This part bolts a robot arm to its pedestal and holds the drive that turns the whole arm. Measure from the turning axis and the pedestal's face, in mm.

The pedestal has M12 threads at (±86, ±86) and 8 mm pins, 8 high, at (-100, 0) and (100, -20); its top is 260 square. The drive enters from above and seats at height 179 on a 158 flange. Below that come a 136 spigot, 19 long, and a 135 tail that ends 138 under the seat. Twelve M6 screws on a 147 circle reach 9.5 into your part, and a 4 mm pin at (-71, -19) sets the angle. The next link turns above 198 and is 170 across.

A supply socket with a 22 barrel and M3 screws on a 25 square goes low on the +y side. The plugs under the drive must stay reachable. Expect 650 N m of tilt, 573 N m of twist, and splash. We make 300 a year.

The drive needs a stiff tube with a precise mouth, and the pedestal a wide foot. I sand cast both as one piece in A356 round a single core, then mill foot, mouth and socket pad. The column is about 174 across with a 7 mm wall. Tilt stresses it by 650 000 / (π × 83.5² × 7) = 4 MPa, so stiffness and casting set the wall, not strength.

The foot is 9 thick, with 26 mm bolt seats milled down to 7.5. They lie clear of the 12 mm blend at the column's root. The pin holes are 10 deep and would break through a 9 mm foot, so the two sides rise to 20 there. A 138 opening underneath lets the core out and a hand in to the plugs, and a recess round it takes a cover. The mouth has a 136 bore, a faced seat and twelve M6 threads 11 deep.

The model, in build123d:

```python
"""Base."""

import math
from collections import defaultdict
from dataclasses import dataclass
from build123d import *

SEAM1 = 197
CLOCK = (90, 90, 120, 135, 225, 0)  # how each cartridge is turned in its casting, where a dowel holds it
PITCH = {2: 0.4, 3: 0.5, 4: 0.7, 5: 0.8, 6: 1, 8: 1.25, 12: 1.75}
CORE = {2: 1.6, 3: 2.5, 4: 3.3, 5: 4.2, 6: 5, 8: 6.8}
CLEAR = {2: 2.4, 3: 3.4, 4: 4.5, 5: 5.5, 6: 6.6, 8: 9, 12: 13.5}
HEAD = {2: 3.8, 3: 5.5, 4: 7, 5: 8.5, 6: 10, 8: 13, 12: 18}
TIGHT = 0.01
LEAD_IN = 0.5
CAP_THREAD = {3: 6.5, 4: 8.2}
DRAFT = 1.2
FOOT_W, FOOT_T, FOOT_CORNER, FOOT_EDGE = 220, 9, 12, 1.5
FOOT_BLOCK, FOOT_BLOCK_H, FOOT_BLOCK_BLEND = 124, 20, 4  # the raised middle of the two sides
DATUM_W, DATUM_OUT, DATUM_H = 72, 7, 6  # the datum edge makes the foot 227 deep
FOOT_BOLTS = [(x, y) for x in (-86, 86) for y in (-86, 86)]
FOOT_SEAT_D = 26
FOOT_SEAT_Z = 7.5
FOOT_DOWELS, FOOT_DOWEL_D, FOOT_DOWEL_DEEP = [(-100, 0), (100, 20)], 8, 10  # seen from below, so y is reversed: the second hole lies at (100, -20); it is off the middle, so that the foot fits one way only
COLUMN_R, COLUMN_FOOT_R, COLUMN_WAIST_R, COLUMN_BLEND = 85, 90.5, 87, 12
BASE_WALL = 7
HATCH_D = 138
HATCH_RIM = 16
PLATE_D = 166
PLATE_DEEP = 4.2
PLATE_PCD = 152
INLET_Y, INLET_Z, INLET_D, INLET_SQUARE, INLET_PAD = 98, 38, 22, 25, 44
BEARING_W = 7
BEARING_SECTION = 6
JOINT_SEAL_SECTION = 2
SPIGOT, HUB_OUT, WEB, AIR, PLATE, PLATE_LEDGE, PLATE_THREAD, SLEEVE_WALL = 2.5, 3, 12, 1.5, 10, 0.4, 7, 3
CARRIER_H = 12
CARRIER_FLOOR = 5
PAD_T = 0.5
BOARD_T = 1.6
SHIM_T = 0.2  # the friction shim under the flexspline's boss
KEEPER_ANGLE = 15
DOWEL_D = 4
DOWEL_IN = 6
DOWEL_SEAT = DOWEL_D - 2 * TIGHT
READER_T = 2
CODE_GAP = 0.8
CODE_SEAT = 1.5
TRUNK = 5.5
LEAD = 4
STANDOFF_H = 6


@dataclass(frozen=True)
class Board:
    """A drive board, seen from behind the cartridge. Its sockets stand at (radius, bearing); the harness's are in the order power, supply, data."""

    name: str
    d: float
    bore: float
    pcd: float
    notch: float
    notch_w: float
    tube: tuple  # for the cables that go down the cable tube
    link: tuple  # for those that stay in the link
    motor: tuple
    brake: tuple
    encoder: tuple
    phases: tuple  # where the motor's leads end, along its socket
    power: float  # diameter of the power cable
    lay: float  # the three cables lie on this radius
    bearings: tuple  # and at these bearings, in the strain relief
    bundle: float
    anchor_t: float
    amps: float  # crest of the phase current that bridge and motor plug are held to

    holes = property(lambda b: ring(b.pcd / 2, 3, 30))
    anchor_top = property(lambda b: BOARD_T + STANDOFF_H + b.anchor_t)
    anchor_hole = property(lambda b: b.bore - 1)
    cables = property(lambda b: (b.power, LEAD, LEAD))
    lanes = property(lambda b: [polar(b.lay, bearing) for bearing in b.bearings])


BIG_BOARD = Board("Large", d=89, bore=20, pcd=80, notch=20, notch_w=11, tube=((36, 340), (39, 55), (39.5, 11)), link=((42, 295), (39.5, 229), (39.5, 253)),
                  motor=(33, 186), brake=(29.5, 55), encoder=(21.5, 47), phases=(-9, 0, 9), power=TRUNK, lay=3.3, bearings=(270, 150, 30), bundle=12, anchor_t=2.3, amps=45)


@dataclass(frozen=True)
class Drive:
    """One size of cartridge. z runs toward the output, from the face that seats on the casting."""

    name: str
    # strain wave cup set
    size: int
    ratio: int
    gear_od: float
    gear_w: float
    gear_pcd: float
    gear_n: int
    cup: float
    spigot: float
    cord: float
    boss_d: float
    boss_t: float
    boss_bore: float
    boss_pcd: float
    boss_n: int
    boss_bolt: int
    bolt: int
    # crossed roller bearing and its seat
    ring_od: float
    ring_w: float
    ring_pcd: float
    ring_n: int
    ring_spigot: float
    roller_d: float
    flange: float
    shelf: float
    pilot: float
    pilot_l: float
    sink: float
    # output
    hub_d: float
    hub_web: float
    out_pcd: float
    out_n: int
    out_bolt: int
    floor: float
    window: float
    # motor
    stator: float
    stack: float
    coil: float
    gap_d: float
    rotor_bore: float
    rim: float
    slots: int
    lead_r: float
    # shaft, tube, brake, board
    journal: float
    nose: float
    clip: tuple
    tail_bearing: tuple
    tube_bore: float
    tube_flange: float
    brake_d: float
    brake_l: float
    board: Board
    # screw lengths: mounting, keeper, spline, flexspline, output, brake
    lengths: tuple
    # data sheets: N m at the output and the gear's repeated peak; the motor's N m, rpm, A and peak N m; the brake's N m
    rated: float
    gear_peak: float
    motor: tuple
    hold: float
    # grams: circular spline, flexspline, wave generator; stack, windings, magnets; output bearing; brake
    grams: tuple

    peak = property(lambda d: round(d.rated * d.board.amps / d.motor[2]))  # at the board's current limit
    teeth_d = property(lambda d: 2.54 * d.size)
    stacked = property(lambda d: d.ring_pcd == d.gear_pcd)  # one circle of screws runs through bearing, gear and sleeve
    ring_z = property(lambda d: d.flange + d.stacked * (d.gear_w + d.cup + SHIM_T))
    ring_top = property(lambda d: d.ring_z + d.ring_w)
    ring_seat = property(lambda d: d.ring_top - d.bolt - 0.5)
    seal_z = property(lambda d: d.ring_seat - 3)
    out = property(lambda d: d.ring_top + HUB_OUT)
    boss_front = property(lambda d: d.ring_z - SHIM_T)
    gear_front = property(lambda d: d.boss_front - d.cup)
    gear_rear = property(lambda d: d.gear_front - d.gear_w)
    web_front = property(lambda d: d.gear_rear - SPIGOT - 0.5)
    web_rear = property(lambda d: d.web_front - WEB)
    stack_front = property(lambda d: d.web_rear - AIR - d.coil)
    stack_rear = property(lambda d: d.stack_front - d.stack)
    plate_front = property(lambda d: d.stack_rear - d.coil - AIR)
    plate_rear = property(lambda d: d.plate_front - PLATE)
    brake_rear = property(lambda d: d.plate_rear - d.brake_l)
    carrier_rear = property(lambda d: d.brake_rear - CARRIER_H)
    board_z = property(lambda d: d.carrier_rear - PAD_T)
    board_top = property(lambda d: d.board_z - BOARD_T)
    tube_end = property(lambda d: d.carrier_rear + 0.5)
    tube = property(lambda d: d.tail_bearing[0] + 1)
    sleeve_d = property(lambda d: d.stator + 2 * SLEEVE_WALL)
    plate_d = property(lambda d: d.stator + 2 * PLATE_LEDGE)
    bearing_d = property(lambda d: d.journal + 2 * BEARING_SECTION)
    tail = property(lambda d: d.journal - 1)
    shaft_bore = property(lambda d: d.tube + 2)
    brake_pcd = property(lambda d: d.brake_d - 8)
    reader_d = property(lambda d: d.tail + 19)
    reader_pcd = property(lambda d: d.tail + 13)
    notch = property(lambda d: d.reader_d / 2 - 4)
    lead_way = property(lambda d: d.board.notch_w)
    cup_wall = property(lambda d: round(0.012 * d.teeth_d, 1))
    race_z = property(lambda d: d.ring_z + d.ring_w / 2 - 1)
    roller = property(lambda d: d.roller_d / math.sqrt(2))
    race_moment = property(lambda d: round(0.0333 * d.roller_d * d.hub_d ** 2, -1))  # static, N m
    seal_seat = property(lambda d: d.ring_od + 2 * JOINT_SEAL_SECTION)
    out_thread = property(lambda d: d.lengths[4] - d.floor + 2.5)
    disc_r = property(lambda d: d.lead_r - d.lead_way / 2 - 3)
    boss_rear = property(lambda d: d.boss_front - d.boss_t)
    tube_top = property(lambda d: d.ring_z + 3)
    nose_end = property(lambda d: d.gear_front + d.clip[1] + 2.5)
    tail_start = property(lambda d: d.plate_front - BEARING_W - 1.5)
    reader_z = property(lambda d: d.carrier_rear + CARRIER_FLOOR)
    code_z = property(lambda d: d.reader_z + READER_T + CODE_GAP)
    code_step = property(lambda d: d.brake_rear - CODE_SEAT - CODE_GAP)
    back_r = property(lambda d: (d.out_pcd + HEAD[d.out_bolt]) / 2 + 1)
    mount_thread = property(lambda d: d.lengths[0] - d.ring_seat + 1.5)
    gear_thread = property(lambda d: d.lengths[2] - d.shelf - d.gear_w + 1.5)
    mount_holes = property(lambda d: ring(d.ring_pcd / 2, d.ring_n))
    keeper_holes = property(lambda d: ring(d.ring_pcd / 2, 2, KEEPER_ANGLE))
    gear_holes = property(lambda d: [] if d.stacked else ring(d.gear_pcd / 2, d.gear_n))
    boss_holes = property(lambda d: ring(d.boss_pcd / 2, d.boss_n))
    out_holes = property(lambda d: ring(d.out_pcd / 2, d.out_n))
    dowel_angle = property(lambda d: 180 / d.out_n)
    dowel_hole = property(lambda d: ring(d.out_pcd / 2, 1, d.dowel_angle))
    brake_holes = property(lambda d: ring(d.brake_pcd / 2, 3))
    reader_holes = property(lambda d: ring(d.reader_pcd / 2, 2, 30))

    def seat_dowel(self, clock=0):
        return ring(self.ring_pcd / 2, 1, clock + 90 + 180 / self.ring_n)


LARGE = Drive("Large", size=40, ratio=120, gear_od=135, gear_w=17, gear_pcd=120, gear_n=12, cup=28.6, spigot=106, cord=1.5, boss_d=64, boss_t=8, boss_bore=32, boss_pcd=50, boss_n=12, boss_bolt=6, bolt=6,
              ring_od=158, ring_w=22, ring_pcd=147, ring_n=12, ring_spigot=131, roller_d=6, flange=10, shelf=8, pilot=136, pilot_l=20, sink=18,
              hub_d=118, hub_web=12, out_pcd=100, out_n=12, out_bolt=8, floor=12, window=76,
              stator=115, stack=25, coil=6.5, gap_d=87, rotor_bore=72, rim=2.8, slots=24, lead_r=49.5,
              journal=40, nose=38, clip=(36, 1.75), tail_bearing=(30, 37), tube_bore=25, tube_flange=9, brake_d=100, brake_l=22, board=BIG_BOARD,
              lengths=(35, 25, 35, 30, 25, 35), rated=382, gear_peak=802, motor=(4.3, 2600, 30, 12), hold=6, grams=(850, 340, 510, 549, 370, 367, 2700, 950))


def ring(r, n, start=0):
    """n points on a circle."""
    return [(r * math.cos(a), r * math.sin(a)) for a in (math.radians(start + 360 * k / n) for k in range(n))]


def polar(r, angle):
    return ring(r, 1, angle)[0]


def along_y(x=0, y=0, z=0, way=1):
    return Plane((x, y, z), (1, 0, 0), (0, way, 0))


def lathe(profile, plane=Plane.XY):
    """A body of revolution about the plane's normal, from corners (r, z) or (r, z, corner radius)."""
    with BuildPart() as body:
        with BuildSketch(Plane(plane.origin, plane.x_dir, -plane.y_dir)):
            add(outline(profile))
        revolve(axis=Axis(plane.origin, plane.z_dir))
    return body.part


def outline(corners):
    """A flat shape from corners (x, y) or (x, y, corner radius)."""
    area = sum(a[0] * b[1] - a[1] * b[0] for a, b in zip(corners, [*corners[1:], corners[0]]))
    with BuildSketch() as shape:
        Polygon(*[c[:2] for c in (corners if area > 0 else corners[::-1])], align=None)
        for x, y, radius in (c for c in corners if len(c) > 2):
            fillet(shape.vertices().sort_by_distance((x, y, 0))[0], radius)
    return shape.sketch


def tube(outer, inner, z0, z1, plane=Plane.XY):
    return lathe([(inner / 2, z0), (outer / 2, z0), (outer / 2, z1), (inner / 2, z1)], plane)


def creases(part, test=lambda point: True):
    """The edges in which two faces meet at an angle."""
    sides = defaultdict(list)
    for face in part.faces():
        for edge in face.edges():
            sides[edge].append(face)
    return [e for e, f in sides.items() if len(f) == 2 and test(e @ 0.5) and f[0].normal_at(e @ 0.5).get_angle(f[1].normal_at(e @ 0.5)) > 4]


def drill_depth(m, thread):
    return thread + 1.5 * PITCH[m] + 0.3


def sink(tool, plane, points):
    """Cuts a tool's shape at each point of a plane, in the part being built."""
    with Locations(plane):
        with Locations(*points):
            add(tool, mode=Mode.SUBTRACT)


def drilled(plane, points, d, deep):
    sink(tube(d, 0, -deep, 0), plane, points)


def tapped(plane, points, m, thread):
    deep = drill_depth(m, thread)
    sink(lathe([(0, 0), (m / 2, 0), (m / 2, -thread), (CORE[m] / 2, -thread), (CORE[m] / 2, -deep), (0, -deep)]), plane, points)


def level(z, up=1):
    return Plane((0, 0, z), (1, 0, 0), (0, 0, up))


SEAT1 = level(SEAM1 - LARGE.sink)
HATCH = level(PLATE_DEEP, -1)
INLET = along_y(0, INLET_Y, INLET_Z)
PLATE_SCREWS = ring(PLATE_PCD / 2, 4, 45)
INLET_SCREWS = ring(INLET_SQUARE / math.sqrt(2), 4, 45)


def housing_bore(d):
    """The turned-out form of the mouth that takes a cartridge."""
    r, p = d.ring_od / 2 + 0.5, d.pilot / 2
    return [(0, d.sink + 1), (r, d.sink + 1), (r, 0), (p + LEAD_IN, 0), (p, -LEAD_IN), (p, -d.pilot_l - 3), (0, -d.pilot_l - 3)]


def housing_mouth(d, seat, clock):
    add(lathe(housing_bore(d), seat), mode=Mode.SUBTRACT)
    tapped(seat, d.mount_holes, d.bolt, d.mount_thread)
    drilled(seat, d.seat_dowel(clock), DOWEL_SEAT, DOWEL_IN)


def housing_throat(d, r):
    """Corners of a cored room of radius r, from behind the seat's ring to its cored bore."""
    bore = d.pilot / 2 - 2
    return [(r, -d.pilot_l - 0.6 * (r - bore), 4), (bore, -d.pilot_l), (bore, 0)]


def base_skin(stock=0):
    top = SEAM1 + stock
    with BuildPart() as skin:
        with BuildSketch(level(-stock)):
            RectangleRounded(FOOT_W, FOOT_W, FOOT_CORNER)
        extrude(amount=FOOT_T + stock, taper=DRAFT)
        fillet(skin.faces().sort_by(Axis.Z)[-1].edges(), FOOT_EDGE)
        with BuildSketch(level(-stock)):
            RectangleRounded(FOOT_W - 0.4, FOOT_BLOCK, 4)
        extrude(amount=FOOT_BLOCK_H + stock, taper=DRAFT)
        fillet(skin.faces().sort_by(Axis.Z)[-1].edges(), 2)
        with BuildSketch(level(-stock)):
            with Locations((0, -FOOT_W / 2)):
                RectangleRounded(DATUM_W, 2 * DATUM_OUT, 2)
        extrude(amount=DATUM_H + stock, taper=DRAFT)
        with BuildSketch(Plane.XZ) as column:
            with BuildLine():
                Polyline((COLUMN_R - 0.3, top), (0, top), (0, 1), (COLUMN_FOOT_R + COLUMN_BLEND + 4, 1), (COLUMN_FOOT_R + COLUMN_BLEND + 4, FOOT_T - 0.8), (COLUMN_FOOT_R, FOOT_T))
                ThreePointArc((COLUMN_FOOT_R, FOOT_T), (COLUMN_WAIST_R, SEAM1 / 2), (COLUMN_R - 0.3, top))
            make_face()
            fillet(column.vertices().sort_by_distance((COLUMN_FOOT_R, FOOT_T, 0))[0], COLUMN_BLEND)
        revolve(axis=Axis.Z)
        fillet(creases(skin.part, lambda p: FOOT_T + 0.01 < p.Z < SEAM1 and math.hypot(p.X, p.Y) < COLUMN_FOOT_R + COLUMN_BLEND + 1.5), FOOT_BLOCK_BLEND)
        with BuildSketch(level(1)):  # pad of the supply socket
            with Locations((0, INLET_Y - 6.5)):
                RectangleRounded(INLET_PAD + 2, 20, 4)
        extrude(amount=INLET_Z + INLET_PAD / 2 - 3, taper=DRAFT)
    return skin.part


def base_room():
    r, seat = COLUMN_R - BASE_WALL, SEAT1.origin.Z
    throat = [(c[0], c[1] + seat, *c[2:]) for c in housing_throat(LARGE, r + 0.5)]
    return lathe([(0, 0), (HATCH_D / 2, 0), (HATCH_D / 2, HATCH_RIM), (COLUMN_FOOT_R - BASE_WALL - 1, HATCH_RIM, 5), (COLUMN_WAIST_R - BASE_WALL, SEAM1 / 2), *throat, (0, seat)])


with BuildPart() as base:
    add(base_skin())
    add(base_room(), mode=Mode.SUBTRACT)
    housing_mouth(LARGE, SEAT1, CLOCK[0])
    add(tube(PLATE_D, 0, 0, PLATE_DEEP), mode=Mode.SUBTRACT)
    tapped(HATCH, PLATE_SCREWS, 4, CAP_THREAD[4])
    sink(lathe([(0, 20), (FOOT_SEAT_D / 2, 20), (FOOT_SEAT_D / 2, 0), (CLEAR[12] / 2, 0), (CLEAR[12] / 2, -FOOT_T), (0, -FOOT_T)]), level(FOOT_SEAT_Z), FOOT_BOLTS)
    drilled(level(0, -1), FOOT_DOWELS, FOOT_DOWEL_D, FOOT_DOWEL_DEEP)
    with BuildSketch(INLET):
        Rectangle(INLET_PAD + 6, INLET_PAD - 2)
    extrude(amount=5, mode=Mode.SUBTRACT)
    drilled(INLET, [(0, 0)], INLET_D, INLET_Y - COLUMN_R + BASE_WALL)
    tapped(INLET, INLET_SCREWS, 3, PLATE_THREAD)

result = base.part
```
